In a flume at 1 m/s, water swings an upright hollow paddle. Its section must be a half circle, 90 across, with the flat side facing the flow. This part is the curved wall.

Datum: centre of the flat side, mid-height.

- Two end caps close it, with their inner faces at ±155. Each has a half-round plug of 38.7 radius that goes inside, and two 3.4 holes on a 42 radius, 55° to each side of the downstream direction.
- A 2 mm face plate covers the flat, with 3.4 holes at ±41.5 across, twelve rows, 25 apart.
- Both must come off with hand tools.
- Loads: 30 N of water on the flat; 150 N sideways from a hand at mid-height.
- Always in fresh water during tests; the paddle fills and drains.
- One paddle a year.

Stock tube already has this shape. A 90 x 6 tube in 6063-T6 is sawn to 310 and halved lengthwise on the mill, which also gives a flat seat for the face plate. Rolling a sheet would need a former for one piece, and the edges would be too thin for screws.

The 6 mm wall is there for the threads. Twelve M3 holes, 7 deep, enter each cut edge at 41.5. The wall curves inward as they go down, so this position leaves at least 1 mm of metal on both sides. Two M3 holes, 8 deep, enter each end at 42, the middle of the wall.

The inner radius of 39 gives the caps' plugs 0.3 of play. The hand's load is small for this section: as a beam on its ends it sees 150 × 310 / 4 = 11.6 N m. The alloy stands fresh water uncoated.

The part in FreeCAD (millimetres):

```python
"""Paddle tube."""

from math import cos, radians, sin
import FreeCAD as App
import Part
from FreeCAD import Vector

pitch = {3: 0.5, 4: 0.7, 5: 0.8, 6: 1.0}
arm_z = (44, 378)
arm_d = 20
paddle_w = 90
paddle_wall = 6
end_t = 5
end_saddle = 3
end_screw_angle = 55
end_screw_thread = 8
paddle_l = arm_z[1] - arm_z[0] - arm_d + 2 * end_saddle - 2 * end_t
face_rows = 12
face_pitch = 25
face_screw_y = 41.5
face_thread = 7
face_screws_z = [(k - (face_rows - 1) / 2) * face_pitch for k in range(face_rows)]
edge_holes = [(s * face_screw_y, z) for s in (-1, 1) for z in face_screws_z]
X = Vector(1, 0, 0)
Z = Vector(0, 0, 1)


def polar(r, angle, z=0):
    return Vector(r * cos(radians(angle)), r * sin(radians(angle)), z)


def drill_depth(size, thread):
    return thread + 3 * pitch[size]


def tapped(size, thread, point, direction):
    """A blind tapped hole from the point along the direction."""
    hole = Part.makeCylinder(size / 2, thread, point, direction)
    drill = Part.makeCylinder((size - pitch[size]) / 2, drill_depth(size, thread), point, direction)
    return hole.fuse(drill)


end_screws = [polar((paddle_w - paddle_wall) / 2, s * end_screw_angle) for s in (-1, 1)]


def half_ring(r, wall, z):
    inner = r - wall
    return Part.Face(Part.Wire([
        Part.Arc(Vector(0, -r, z), Vector(r, 0, z), Vector(0, r, z)).toShape(),
        Part.LineSegment(Vector(0, r, z), Vector(0, inner, z)).toShape(),
        Part.Arc(Vector(0, inner, z), Vector(inner, 0, z), Vector(0, -inner, z)).toShape(),
        Part.LineSegment(Vector(0, -inner, z), Vector(0, -r, z)).toShape(),
    ]))


tube = half_ring(paddle_w / 2, paddle_wall, -paddle_l / 2).extrude(Z * paddle_l)
holes = [tapped(3, face_thread, Vector(0, y, z), X) for y, z in edge_holes]
holes += [
    tapped(3, end_screw_thread, Vector(p.x, p.y, s * paddle_l / 2), Vector(0, 0, -s))
    for p in end_screws
    for s in (-1, 1)
]

result = tube.cut(holes).removeSplitter()
Part.show(result)
```
